- Slider on the stem of a climbing cam. It pulls the cords that fold the cam's four lobes.
- Datum: the stem's axis, at the top face of the head fitting, where this part rests when released. That face is 7.5 mm across, flattened to 6.8 mm.
- Stem: wire rope, 4.8 mm nominal, up to 5.14 mm. Travel: 36 mm up it.
- Two 1.2 mm wires pull it up, 4.7 mm either side of the axis, in line with the axle. They must be fixed in it.
- Two 1.4 mm cords, one for each pair of lobes. Each comes up on one side, crosses over and goes back down: legs at 2.2 mm either side of the axle's line, 11 mm out along it. The cords are set to length at assembly, then fixed.
- Pull: 30 N in all, 7.5 N a leg, sometimes uneven.
- Stay within 35 mm across the crack and 43 mm along the axle.
- Wet and grit. 1,500 a year.

At 7.5 N a leg, stress hardly matters; sliding straight and holding the cords do. Two wings and a tall hub are milled from 6061-T6 bar in two set-ups, then tumbled and anodised.

- **Hub:** 13 mm tall, 2.7 times the rope's diameter, so that uneven cords do not tip and jam it. The 5.3 mm bore clears the largest rope by 0.16 mm. At 12.5 × 7 mm, the hub leaves 0.8 mm of metal outside the wire holes.
- **Wire holes:** 1.5 mm, for 1.2 mm wire potted in epoxy through the full height.
- **Wings:** 29.5 mm overall and 2.7 mm thick, reaching just past the cords. Each has two 1.8 mm holes joined by a slot in the top, 1.5 mm wide and deep. The cord slides through while the lobes are levelled and is then glued in the slot.

A 4 mm blend joins hub and wings, and the outer edges are rounded to 1 mm.

CAD program (FreeCAD, mm):

```python
"""Cord yoke."""

import FreeCAD as App
import Part
from FreeCAD import Vector

cord_hole_d = 1.8
cord_slot_w = 1.5
cord_slot_depth = 1.5
edge_round = 1
hub_l, hub_w, guide_d = 12.5, 7, 5.3  # the guide clears a rope that is 7% over size
yoke_l, yoke_w, yoke_t, yoke_h, yoke_blend, yoke_cord = 29.5, 8.5, 2.7, 13, 4, (2.2, 11)
link_y = 4.7
link_hole_d = 1.5


def make_slot(length, width, height):
    """Round-ended prism along y, centred on the origin and standing on z = 0."""
    r = width / 2
    y = length / 2 - r
    edges = [
        Part.LineSegment(Vector(r, -y, 0), Vector(r, y, 0)).toShape(),
        Part.Arc(Vector(r, y, 0), Vector(0, y + r, 0), Vector(-r, y, 0)).toShape(),
        Part.LineSegment(Vector(-r, y, 0), Vector(-r, -y, 0)).toShape(),
        Part.Arc(Vector(-r, -y, 0), Vector(0, -y - r, 0), Vector(r, -y, 0)).toShape(),
    ]
    return Part.Face(Part.Wire(edges)).extrude(Vector(0, 0, height))


def make_slider(length, width, thick, height, blend):
    """Two wings along y, and a hub blended into them that takes the cable and the link wires."""
    hub = make_slot(hub_l, hub_w, height)
    outline = make_slot(length, width, height)
    plate = Part.makeBox(2 * length, 2 * length, thick, Vector(-length, -length, 0))
    body = plate.fuse(hub).removeSplitter()

    hub_foot = []
    for e in body.Edges:
        c = e.CenterOfMass
        if abs(c.x) < hub_w and abs(c.y) < hub_l and abs(c.z - thick) < 0.1:
            hub_foot.append(e)
    body = body.makeFillet(blend, hub_foot).common(outline)

    side = width / 2 - 0.01
    rims = [
        e
        for e in body.Edges
        if abs(e.tangentAt(e.FirstParameter).z) < 0.99
        and all(abs(v.X) > side for v in e.Vertexes)
    ]
    body = body.makeFillet(edge_round, rims)

    body = body.cut(Part.makeCylinder(guide_d / 2, height))
    link_holes = [
        Part.makeCylinder(link_hole_d / 2, height, Vector(0, y, 0)) for y in (-link_y, link_y)
    ]
    return body.cut(link_holes)


x, y = yoke_cord
cord_holes = [
    Part.makeCylinder(cord_hole_d / 2, yoke_h, Vector(px, py, 0))
    for px in (-x, x)
    for py in (-y, y)
]
cord_slots = [
    # the cord is glued into this slot
    Part.makeBox(
        2 * x, cord_slot_w, yoke_t, Vector(-x, py - cord_slot_w / 2, yoke_t - cord_slot_depth)
    )
    for py in (-y, y)
]
yoke = make_slider(yoke_l, yoke_w, yoke_t, yoke_h, yoke_blend).cut(cord_holes).cut(cord_slots)

result = yoke
Part.show(result)
```
